A crimping press hangs its toggle from one fixed pin, which takes 25 kN upward at each stroke and hands it to two steel side plates, 10 mm thick and 52 mm apart. Two links swing on it through 29°, in bronze bushes of 20 mm bore that lie 15.4 to 25.4 mm either side of the centre plane, with a loose sleeve of 20 mm bore between them. Each plate has a 14 mm hole, countersunk to 16 mm on the inside; the left plate is fitted first, the right one slides on last and must come off again for service, and 300 presses are built a year.

Two diameters follow from the neighbours: 19.96 mm for the bushes to run on, and 14 mm ends in the plates. The shoulders between them stand 51.9 mm apart, so the closed frame keeps the pin captive with 0.1 mm of play and no clip or screw.

The left end is 0.03 mm oversize and pressed in, so the pin stays put while links and sleeve are threaded on. The right end is 0.04 mm undersize, so the second plate slides on and off. The pin is 72 mm long, flush with the plates' outer faces.

The ends are the weak place. Each plate carries 12.5 kN, centred 4 mm beyond the point where the end is down to 14 mm: 50 N m, or about 190 N/mm². A sharp corner there would start a crack, so each shoulder has a 1 mm fillet, which the plate's countersink clears. I turn the pin from 42CrMo4, harden it through, and grind body, ends and fillets.

The model, in OpenSCAD:

```openscad
// Top pin.

$fn = 96;

RUN = 0.04;  // off the shaft
PRESS = 0.03;  // onto the shaft
EDGE = 0.5;
GAP = 52;
PLATE_T = 10;
OUTER = GAP / 2 + PLATE_T;
SHOULDERS = GAP - 0.1;  // from shoulder to shoulder, with 0.1 mm of play between the plates
TOGGLE_PIN_D = 20;
TOP_PIN_END_D = 14;
TOP_PIN_FILLET = 1;

spare = 0;  // left for the wheel

function reversed(points) = [for (k = [len(points) - 1 : -1 : 0]) points[k]];

// One half of the profile as (r, z), from its end to the body; hand is -1 for left, 1 for right.
function pin_half(hand, fit) =
    let (
        body = (TOGGLE_PIN_D - RUN) / 2 + spare,
        shoulder = SHOULDERS / 2 + spare,
        r = (TOP_PIN_END_D + fit) / 2 + spare
    )
    [
        [r - 0.3, hand * OUTER],
        [r, hand * (OUTER - 1)],
        for (a = [180 : -360 / $fn : 90])
            [r + TOP_PIN_FILLET * (1 + cos(a)), hand * (shoulder + TOP_PIN_FILLET * (1 - sin(a)))],
        [body - 0.3, hand * shoulder],
        [body, hand * (shoulder - EDGE)]
    ];

// From the left end, which is pressed into its plate, to the right, which slides in.
module top_pin_profile() {
    polygon(concat(
        [[0, -OUTER]],
        pin_half(-1, PRESS),
        reversed(pin_half(1, -RUN)),
        [[0, OUTER]]
    ));
}

rotate_extrude() top_pin_profile();
```
